Two lamps must shine forward from below the crawler's camera, and this part houses them under the camera's carrier.

Datum is the front edge of the carrier's flat underside, in the middle. The underside is 54 mm wide. Its opening for the leads runs from 8 to 30 mm behind the front edge and is 44 mm wide. A 0.5 mm rubber gasket lies between.

The lamps are 24 mm across, sit 9 mm deep and give off up to 3 W each. Their centres are 27 mm each side of the middle and 19.5 mm below datum, and their seats open in the plane of the carrier's front. One bezel covers both. It needs M2.5 threads 13 mm each side of the middle, 14 mm above and below the lamps' centres.

When the lift is down, its nose stands 48 mm behind the carrier's front. Expect sewage, 10 m of water and knocks against the pipe; inside is dry nitrogen. Quantity: 100 a year.

Lamp heat has to leave through the housing, so it is solid 6061-T6, milled on four sides and anodised.

The foot is 40 x 54 mm. It leaves a sealing land of 8 mm in front of the opening, 10 mm behind and 5 mm at each side, and stands 8 mm clear of the lift's nose when the lift is down. On the way there, its lower rear edge swings past the nose's top edge with 6.7 mm to spare. Three M3 screws from below press it on the gasket, two behind the opening and one in front.

The lamp body is 88 mm wide and 16 mm thick, with 17 mm radii round the lamps, which leaves 5 mm of wall. Each seat is 24.1 mm wide and 9 mm deep, with a chamfer for an O-ring at its mouth. Behind it a 20 mm recess, 5 mm deep, gives the leads room. A 5.2 mm hole drops into each recess from the carrier's opening, so no lead runs outside.

A ball mill cuts the 4 mm blend between foot and lamp body. The lamp body's lower rear edge has a 3 mm chamfer.

The model, in build123d:

```python
"""Lower pod. The origin is the carrier's pivot on the lift's arm, 100 mm behind the datum and 45 mm above it; x points forward and z up."""

import math
from typing import NamedTuple
from build123d import *

ADD = Mode.ADD
CUT = Mode.SUBTRACT
X, Y, Z = Vector(1, 0, 0), Vector(0, 1, 0), Vector(0, 0, 1)
HERE = Location()
SIDES = (1, -1)


def polar(r, angle):
    return r * math.cos(math.radians(angle)), r * math.sin(math.radians(angle))


def spot(at, way, turn=0):
    """A place at a point, with its z axis along a main direction."""
    return Location(Plane(at, x_dir=Y if abs(way.X) > 0.5 else X, z_dir=way)) * Rot(0, 0, turn)


class Screws(NamedTuple):
    """A set of like screws. grip: from the head's seat to the mouth of the thread. sealed: with an O-ring under the head.
    All go in with medium thread locker."""

    kind: str
    d: float
    length: float
    grip: float
    seats: list
    sealed: bool = False

    def at(self, *places):
        return self._replace(seats=[place * seat for place in places for seat in self.seats])

    def seen_from(self, place):
        return self.at(place.inverse())


def screws(kind, d, length, grip, way, points, sealed=False):
    return Screws(kind, d, length, grip, [spot(p, way) for p in points], sealed)


CAP = "Cap screw"
FLAT = "Flat screw"
PITCH = {2: 0.4, 2.5: 0.45, 3: 0.5, 4: 0.7, 5: 0.8, 6: 1}
CLEARANCE = {2: 2.4, 2.5: 2.9, 3: 3.4, 4: 4.5, 5: 5.5, 6: 6.6}
COUNTERBORE = {2: 4.2, 2.5: 5.1, 3: 6.2, 4: 7.8, 5: 9.5, 6: 11}
LEAD = 0.5  # lead-in of bores and shaft ends
GAP = 0.4
CORD_CORNER = 1.4
PLINTH_Y = 27
CARRIER_X = (16.5, 100)
CARRIER_Z = (-45, 14)
LOW_X, LOW_Z, LOW_Y, LOW_R, LOW_FOOT, LOW_BLEND = 84, -64.5, 27, 17, (60, -58), 4
LOW_EDGE, LOW_EDGE_END = 3, 45  # the chamfer behind the lower lamps runs out so many degrees above their middle
LAMP_D = 24
LAMP_DEPTH = 9
LOWER_LAMPS = [(LOW_Y, LOW_Z), (-LOW_Y, LOW_Z)]
LOW_SCREWS = screws(CAP, 3, 14, 9, -Z, [(x, y, CARRIER_Z[0] - 9) for x, y in ((65, 20), (65, -20), (96, 0))])
LOWER_BEZEL_SCREWS = screws(CAP, 2.5, 8, 4, X, [(CARRIER_X[1] + 4, s * 13, LOW_Z + t * 14) for s in SIDES for t in SIDES])


def outline(*corners):
    """A face through corners (x, y), or (x, y, radius) where one is rounded."""
    points, ends, edges = [Vector(*c[:2]) for c in corners], [], []
    for k, (corner, p) in enumerate(zip(corners, points)):
        a, b = (points[k - 1] - p).normalized(), (points[(k + 1) % len(points)] - p).normalized()
        r, half = corner[2] if len(corner) > 2 else 0, math.acos(max(-1, a.dot(b))) / 2
        ends.append((p + a * r / math.tan(half), p + b * r / math.tan(half)))
        if r:
            edges.append(Edge.make_three_point_arc(ends[-1][0], p + (a + b).normalized() * (r / math.sin(half) - r), ends[-1][1]))
    edges += [Edge.make_line(ends[k - 1][1], ends[k][0]) for k in range(len(ends)) if (ends[k - 1][1] - ends[k][0]).length > 1e-6]
    return facing_up(edges)


def facing_up(edges):
    face = Face(Wire.combine(edges)[0])
    return face if face.normal_at().Z > 0 else -face


def rect(x0, x1, y0, y1, r=0):
    return outline((x0, y0, r), (x1, y0, r), (x1, y1, r), (x0, y1, r))


def band(*circles):
    """What a belt round circles (x, y, r) encloses; they are listed anticlockwise."""
    normals, edges = [], []
    for a, b in zip(circles, circles[1:] + circles[:1]):
        normals.append(math.degrees(math.atan2(b[1] - a[1], b[0] - a[0]) - math.acos((a[2] - b[2]) / math.dist(a[:2], b[:2]))))
    on = lambda c, angle: Vector(*c[:2]) + Vector(*polar(c[2], angle))
    for k, c in enumerate(circles):
        start, sweep = normals[k - 1], (normals[k] - normals[k - 1]) % 360
        edges += [Edge.make_three_point_arc(on(c, start), on(c, start + sweep / 2), on(c, start + sweep)), Edge.make_line(on(c, normals[k]), on(circles[(k + 1) % len(circles)], normals[k]))]
    return facing_up(edges)


def lathe_section(profile):
    """A half section through (diameter, z), or (diameter, z, chamfer)."""
    points, corners = [Vector(p[0] / 2, p[1]) for p in profile], []
    for k, (step, p) in enumerate(zip(profile, points)):
        near = (points[k - 1], points[(k + 1) % len(points)])
        corners += [p + (q - p).normalized() * step[2] for q in near] if len(step) > 2 else [p]
    return Plane.XZ * outline(*[(c.X, c.Y) for c in corners])


def along_x(sketch, x0, x1, mode=ADD):
    extrude(Plane.YZ.offset(x0) * sketch, x1 - x0, dir=X, mode=mode)


def along_y(sketch, y0, y1, mode=ADD):
    extrude(Plane.XZ.offset(-y0) * sketch, y1 - y0, dir=Y, mode=mode)


def along_z(sketch, z0, z1, mode=ADD):
    extrude(Plane.XY.offset(z0) * sketch, z1 - z0, dir=Z, mode=mode)


def turned(*profile, at=(HERE,), mode=ADD):
    """A profile revolved about the z axis of each place."""
    shape = revolve(lathe_section(profile), Axis.Z, mode=Mode.PRIVATE)
    add([place * shape for place in at], mode=mode)


def bore(at, *steps, lead=LEAD):
    """A stepped hole into each place, along its -z: (diameter, depth) from the mouth on."""
    profile, top = [(0, 0), (steps[0][0] + 2 * lead, 0)], -lead
    for d, depth in steps:
        profile += [(d, top), (d, -depth)] if top else [(d, -depth)]
        top = -depth
    turned(*profile, (0, top), at=at, mode=CUT)


def hole(at, d, depth):
    bore(at, (d, depth), lead=0)


def clear(set_, sunk=0):
    """Clearance holes for a set of screws, countersunk, or counterbored up to sunk above the seat."""
    d, head = CLEARANCE[set_.d], 2.24 * set_.d if set_.kind == FLAT else COUNTERBORE[set_.d]
    mouth = [(0, sunk), (head, sunk)] if sunk else [(0, 0)]
    turned(*mouth, (head, 0), (d, -(head - d) / 2 if set_.kind == FLAT else 0), (d, -set_.grip - 0.5), (0, -set_.grip - 0.5), at=set_.seats, mode=CUT)


def tapped(set_, through=0, point=True):
    """Tapped holes for a set of screws: through so many millimetres, or blind with room for the tap."""
    d, pitch, mouth = set_.d, PITCH[set_.d], 0.3 - set_.grip
    end = -set_.grip - through if through else -set_.length - math.ceil(15 * pitch) / 10
    floor = end - math.ceil(15 * pitch + 0.5) / 10
    tail = [(0, end)] if through else [(d - pitch, end), (d - pitch, floor), (0, floor - 0.3 * (d - pitch) * point)]
    turned((0, mouth), (d, mouth), (d, end), *tail, at=set_.seats, mode=CUT)


def run_out(at, size):
    """Where a chamfer stops short of a wall, it ends in the cone of its cutter. Each place is on the edge, with x off the piece."""
    turned((0, -size - 0.3), (2 * size + 0.6, 0), (0, 0), at=[place * Pos(0.3, 0) for place in at], mode=CUT)


def lamp_places(lamps):
    return [spot((CARRIER_X[1], *p), X) for p in lamps]


def low_foot():
    return rect(LOW_FOOT[0], CARRIER_X[1], -PLINTH_Y, PLINTH_Y)


top = CARRIER_Z[0] - GAP
with BuildPart() as pod:
    along_z(low_foot(), LOW_FOOT[1], top)
    along_x(band((-LOW_Y, LOW_Z, LOW_R), (LOW_Y, LOW_Z, LOW_R), (PLINTH_Y, top - 1, 1), (-PLINTH_Y, top - 1, 1)), LOW_X, CARRIER_X[1])
    along_y(outline((LOW_X - 2 * LOW_BLEND, top), (LOW_X - 2 * LOW_BLEND, LOW_FOOT[1]), (LOW_X, LOW_FOOT[1], LOW_BLEND), (LOW_X, LOW_Z), (CARRIER_X[1], top)), -PLINTH_Y, PLINTH_Y)
    edge = [(-LOW_EDGE, 0), (1, 0), (1, -LOW_EDGE - 1)]
    along_y(outline(*[(LOW_X - z, LOW_Z - LOW_R - out) for out, z in edge]), -LOW_Y, LOW_Y, CUT)
    for side, start in zip(SIDES, (-LOW_EDGE_END, 90)):
        back = spot((LOW_X, side * LOW_Y, LOW_Z), -X)
        add(back * Rot(0, 0, start) * revolve(lathe_section([(2 * (LOW_R + out), z) for out, z in edge]), Axis.Z, 90 + LOW_EDGE_END, mode=Mode.PRIVATE), mode=CUT)
        run_out([back * Rot(0, 0, 90 - side * (90 + LOW_EDGE_END)) * Pos(LOW_R, 0)], LOW_EDGE)
    bore(lamp_places(LOWER_LAMPS), (LAMP_D + 0.1, LAMP_DEPTH), (20, LAMP_DEPTH + 5), lead=CORD_CORNER)
    hole([Pos(88.5, s * 17.5, top) for s in SIDES], 5.2, top - LOW_Z + 2)
    clear(LOW_SCREWS, sunk=30)
    tapped(LOWER_BEZEL_SCREWS)

result = pod.part
```
